- Job: bearing for the rocking rear axle of a 125 kg mobile robot. One sits in each of the axle channel's two long walls, front and rear.
- Datum: outer face of the channel wall, on the pin's axis.
- Wall: 4 mm thick, with a hole reamed to 20 mm.
- Pin: 16 mm, tolerance f9, fixed in the chassis.
- A fixed chassis plate stands 2 mm outside the wall. The axle must keep about 0.6 mm of end play at each side.
- Motion: ±1.9°, slow and endless.
- Load on each: up to 900 N radial, from the weight with the arm stretched to the rear and from the wheels' torque, which the two take as a pair 110 mm apart; up to 430 N endwise when the wheels brake.
- Dust and paint mist; nobody will grease it.
- 60 a year.

The joint only rocks by a couple of degrees, so a plain bush is enough, and phosphor bronze bears dry, slow motion. It is turned from bar, with bore and seat in one chucking so that they run true.

The seat is 20.04 mm, a press fit in the reamed hole. Pressing squeezes the bore by up to 0.05 mm, so I turn it to 16.05 and it ends as a running fit on the f9 pin. The seat is 8 mm long, twice the wall, which spreads the load: 900 N / (16 × 8.9 mm) = 6 MPa.

A 28 mm flange takes the endwise push at about 1 MPa. It is 1.4 mm thick, which leaves 0.6 of the 2 mm gap as play. Chamfers of 0.5 mm lead the bush into the wall and the pin into the bore from the flange's end. The pin enters the second bush from inside the channel, where the bore's edge is sharp; there only the chamfer on the pin's own shoulder leads it in.

The model, in FreeCAD:

```python
"""Axle bush."""

import FreeCAD as App
import Part
from FreeCAD import Vector

SLIP = 0.02  # a side, added to the seat for its press fit in the wall
LEAD = 0.5  # lead-in chamfer
AXLE = dict(pin=16, bush=20, closure=0.05, side_gap=2, side_play=0.6)


def spin(profile):
    """Revolves a profile of (r, z) about the Z axis."""
    points = [Vector(r, 0, z) for r, z in profile]
    face = Part.Face(Part.makePolygon(points + points[:1]))
    return face.revolve(Vector(0, 0, 0), Vector(0, 0, 1), 360)


AXLE_BUSH_BORE = (AXLE["pin"] + AXLE["closure"]) / 2  # pressed in, it closes to a running fit on the ISO 7379 pin (f9)
AXLE_BUSH_SEAT = AXLE["bush"] / 2 + SLIP
AXLE_BUSH_TOP = AXLE["side_gap"] - AXLE["side_play"]
AXLE_BUSH_PROFILE = [
    (AXLE_BUSH_BORE, -8),
    (AXLE_BUSH_SEAT - LEAD, -8),
    (AXLE_BUSH_SEAT, -8 + LEAD),
    (AXLE_BUSH_SEAT, 0),
    (14, 0),
    (14, AXLE_BUSH_TOP),
    (AXLE_BUSH_BORE + LEAD, AXLE_BUSH_TOP),
    (AXLE_BUSH_BORE, AXLE_BUSH_TOP - LEAD),
]

bush = spin(AXLE_BUSH_PROFILE)

result = bush
Part.show(result)
```
